All leads of a small positioning machine meet in this housing behind its table. Origin: middle of the rear face at the base; x right, y back, z up; mm.

- Base: M4 threads at (x, y) (−72, −24), (−36, −26), (−22, −26), (28, −23.5), (44, −23.5). The second and third take earth terminals; the last two also hold a separate bracket, which stands on the foot inside and carries the sockets of four more leads.
- Rear face: round sockets, 20.3 holes, at (x, z) (−66, 20), (−68, 66), (−31, 20); M4 earth stud at (62, 20).
- Left end: two snap-in sockets, 11.3 square, for 2 mm sheet, at y −39 and −23, z 66.
- Circuit board inside the rear face on M3 standoffs at (x, z) (−46, 54), (−46, 74), (74, 54), (74, 74), (14, 54).
- A separate lid closes front and top, with M3 screws at x 0 and ±40, y −13.
- Wired on the bench before fitting.
- Room: x −100 to 92, y from −52.
- 60 a year.

Bench wiring wants open access, so the box is a tray: rear panel, foot, top lip and two ends, with the whole front left open. It measures 178 x 48 x 87.

The snap-in sockets fix the sheet at 2 mm. S235 carries earth currents and takes clinched nuts, standoffs and stud well. At 60 a year, laser cutting and folding need no tooling.

The rear panel stays flat and everything folds forward from it, so its socket and standoff holes keep their laser-cut positions. The foot is 32 deep, enough to cover all five base screws. The lip is only 19, just past the lid screws, and leaves room for fingers and a driver from above. The ends stop 5 mm short of foot and lip at the rear corners, which frees the bends.

Powder coating is masked at the earth points.

The model, in CadQuery:

```python
"""Connector box. A tray, open to the front: rear panel, foot, lip and two ends."""

import math
import cadquery as cq

CLEARANCE = {2: 2.4, 2.5: 2.9, 3: 3.4, 4: 4.5, 5: 5.5, 6: 6.6}
CLINCH_HOLE = 4.2


def both(*values):
    return [side * v for v in values for side in (-1, 1)]


def row(count, pitch, middle=0):
    return [middle + pitch * (k - (count - 1) / 2) for k in range(count)]


def grid(xs, ys, zs):
    xs, ys, zs = (v if isinstance(v, (list, tuple)) else [v] for v in (xs, ys, zs))
    return [(x, y, z) for x in xs for y in ys for z in zs]


MATE_CUT = 11.3
BOX_W, BOX_D, BOX_H, BOX_T, BOX_R = 178, 48, 87, 2, 2
BOX_FOOT, BOX_LIP, BOX_RELIEF = 32, 19, 5
BOX_END = [(BOX_RELIEF, 0), (BOX_D, 0), (BOX_D, BOX_H - BOX_R), (BOX_D - BOX_R, BOX_H), (BOX_RELIEF, BOX_H)]  # depth, height
PANEL_AT = (12, -20, BOX_T)  # the socket bracket, on the foot
END_SOCKETS = {"y power": (-39, 66), "y encoder": (-23, 66)}  # in the box's left end
PANEL_SCREWS = grid([16, 32], -3.5, BOX_T)
BOX_SCREWS, EARTH_SCREWS = grid(-72, -24, BOX_T), grid([-36, -22], -26, BOX_T)
BOX_FOOT_HOLES = BOX_SCREWS + EARTH_SCREWS + [(PANEL_AT[0] + x, PANEL_AT[1] + y, BOX_T) for x, y, _ in PANEL_SCREWS]
BOX_LID_SCREWS = grid(row(3, 40), -13, BOX_H)
STUD_D = 4
OUTSIDE_STUD = (62, -BOX_T, 20)
OUTLETS = {"Power": (-66, 0, 20), "Encoder": (-68, 0, 66), "Sensor": (-31, 0, 20)}
OUTLET_HOLE = 20.3
BOARD_AT = (14, 64)
BOARD_HOLES = grid(both(60), both(10), 0) + [(0, -10, 0)]


def angle_section(legs, t, r, plane):
    """Sheet folded once: its outer corner at the workplane's origin, legs (along x, along y) signed."""
    (a, b), (ta, tb) = legs, (math.copysign(t, leg) for leg in legs)
    ra, rb = (math.copysign(r + t, leg) for leg in legs)
    return (
        plane.moveTo(a, 0)
        .lineTo(ra, 0)
        .tangentArcPoint((0, rb), relative=False)
        .lineTo(0, b)
        .lineTo(ta, b)
        .lineTo(ta, rb)
        .tangentArcPoint((ra, tb), relative=False)
        .lineTo(a, tb)
        .close()
    )


STANDOFFS = [(BOARD_AT[0] + x, 0, BOARD_AT[1] + y) for x, y, _ in BOARD_HOLES]

span = BOX_W / 2 - BOX_RELIEF
foot = angle_section((-BOX_FOOT, BOX_H / 2), BOX_T, BOX_R, cq.Workplane("YZ")).extrude(span, both=True)
lip = angle_section((-BOX_LIP, -BOX_H / 2), BOX_T, BOX_R, cq.Workplane("YZ", origin=(0, 0, BOX_H))).extrude(span, both=True)
box = foot.union(lip)

for side in both(1):
    corner = cq.Workplane("XY", origin=(side * BOX_W / 2, 0, BOX_RELIEF))
    box = box.union(angle_section((-side * BOX_W / 4, -BOX_D), BOX_T, BOX_R, corner).extrude(BOX_H - 2 * BOX_RELIEF))
    end = (
        cq.Workplane("YZ", origin=(side * BOX_W / 2, 0, 0))
        .polyline([(-depth, z) for depth, z in BOX_END])
        .close()
        .extrude(-side * BOX_T)
    )
    box = box.union(end)

for d, spots in ((OUTLET_HOLE, OUTLETS.values()), (CLINCH_HOLE, STANDOFFS), (STUD_D, [OUTSIDE_STUD])):
    box = box.cut(cq.Workplane("XZ").pushPoints([(x, z) for x, _, z in spots]).circle(d / 2).extrude(2 * BOX_T))

for d, spots in ((CLEARANCE[4], BOX_FOOT_HOLES), (CLINCH_HOLE, BOX_LID_SCREWS)):
    box = box.cut(cq.Workplane("XY").pushPoints(spots).circle(d / 2).extrude(-2 * BOX_T))

socket_windows = (
    cq.Workplane("YZ", origin=(-BOX_W / 2, 0, 0))
    .pushPoints(list(END_SOCKETS.values()))
    .rect(MATE_CUT, MATE_CUT)
    .extrude(BOX_T)
)
result = box.cut(socket_windows)
```
